Two drawer slides carry a pull-out basket, and this part fixes both to a cabinet floor near one end and keeps them apart. From the mid-plane between the slides and the floor's surface, their upright outer faces are at x = ±156 mm and their undersides at z = 10.5, and near that end each rail has two 4.2 mm holes, 24 mm apart, at z = 24 for 4 mm tubular rivets set from outside. The buyer drives No. 8 (4.2 mm) pan-head screws from above, with heads 8 mm wide and 3.1 mm high; the slides, drawn open for this, reach in to x = ±148, and moving fittings pass at z = 10.5. With the basket open, the part may be pulled up by 116 N, half at each slide. Everything must stay within x = ±165, in damp air, and weight counts. We need 120,000 a year.

The pull of 58 N at each slide settles where the screws go. I put them at x = ±143, so the strip sees 58 x 13.75 = 797 N·mm. Across the 4.8 mm screw hole, a strip 38 wide and 1.5 thick has 12.45 mm³, which gives 64 MPa. The screw heads reach x = 147, clear of the slides, and stand 4.6 mm high, 5.9 mm below the moving fittings.

The part is one strip of galvanised DX51D steel from a progressive die, which suits this volume and the damp. Its ends turn up, joggle out by 3 mm and rise to z = 36.5 as plates against the slides' outer faces. The 4.2 mm rivet holes keep 4.9 mm of metal to the plate's edges.

Between the screws the strip only spaces the slides, so two slots of 90 x 20 mm lighten it there. The plates' top corners are rounded by 2 mm.

CAD program (OpenSCAD, mm):

```openscad
// Base strap.

$fn = 96;

WIRE = 4.5;  // the basket's wire
WIDTH = 283;
SIDE = WIDTH / 2;
LEG_T = 1.5;
FLOAT = 0.75;  // each way, so that errors of 1.5 in the width of basket and base don't load the balls
HOOK_BACK = WIRE / 2 + FLOAT + LEG_T;
SLIDE_DEEP = 10;
SLIDE_X = SIDE + HOOK_BACK + SLIDE_DEEP;
SLIDE_Z = 24;
STRAP_T = 1.5;
STRAP_W = 38;
STRAP_H = 36.5;
STRAP_R = 1.5;
STRAP_CORNER = 2;
JOGGLE = 3;
JOGGLE_Z = 7;
SLOT_L = 90;  // lighten the strap where it only spaces the slides
SLOT_W = 20;
SLOT_X = 75;
RIVET_HOLE = 4.2;
RIVET_PITCH = 24;
SCREW_HOLE = 4.8;  // for the fitter's No. 8 (ST4.2 x 16) pan-head screws, driven with the basket out
SCREW_X = 143;
EPS = 0.01;

// The corners of the centre line of a bent piece, mirrored about x = 0.
function both_sides(half) = concat(
    [for (i = [len(half) - 1 : -1 : 0]) [-half[i][0], half[i][1]]],
    half
);

STRAP_PATH = both_sides([  // the strap runs right across under the basket
    [SLIDE_X + STRAP_T / 2 - JOGGLE, STRAP_T / 2],
    [SLIDE_X + STRAP_T / 2 - JOGGLE, JOGGLE_Z],
    [SLIDE_X + STRAP_T / 2, JOGGLE_Z + JOGGLE],
    [SLIDE_X + STRAP_T / 2, STRAP_H + 10]  // runs on past the end, which is trimmed to STRAP_H
]);

// The area within the centre line, with its bends rounded.
module bend_area() {
    r = STRAP_R + STRAP_T / 2;
    offset(r = -r) offset(delta = r)  // inner corners
        offset(r = r) offset(delta = -r)  // outer corners
            polygon(STRAP_PATH);
}

module strap_section() {
    difference() {
        offset(delta = STRAP_T / 2) bend_area();
        offset(delta = -STRAP_T / 2) bend_area();
    }
}

// The strap seen along x, with the corners of its ends rounded.
module end_outline() {
    hull() {
        translate([-STRAP_W / 2, -1])
            square([STRAP_W, 2]);
        for (y = [-1, 1])
            translate([y * (STRAP_W / 2 - STRAP_CORNER), STRAP_H - STRAP_CORNER])
                circle(r = STRAP_CORNER);
    }
}

module strap() {
    intersection() {
        rotate([90, 0, 0])
            linear_extrude(height = STRAP_W + 2, center = true)
                strap_section();
        rotate([90, 0, 90])
            linear_extrude(height = 2 * (SLIDE_X + 2 * STRAP_T), center = true)
                end_outline();
    }
}

module rivet_holes() {
    for (y = [-RIVET_PITCH / 2, RIVET_PITCH / 2])
        translate([0, y, SLIDE_Z])
            rotate([0, 90, 0])
                cylinder(d = RIVET_HOLE, h = 2 * (SLIDE_X + 2 * STRAP_T), center = true);
}

module screw_holes() {
    for (x = [-SCREW_X, SCREW_X])
        translate([x, 0, -EPS])
            cylinder(d = SCREW_HOLE, h = STRAP_T + 2 * EPS);
}

module slots() {
    for (x = [-SLOT_X, SLOT_X])
        hull()
            for (end = [-1, 1])
                translate([x + end * (SLOT_L - SLOT_W) / 2, 0, -EPS])
                    cylinder(d = SLOT_W, h = STRAP_T + 2 * EPS);
}

difference() {
    strap();
    rivet_holes();
    screw_holes();
    slots();
}
```
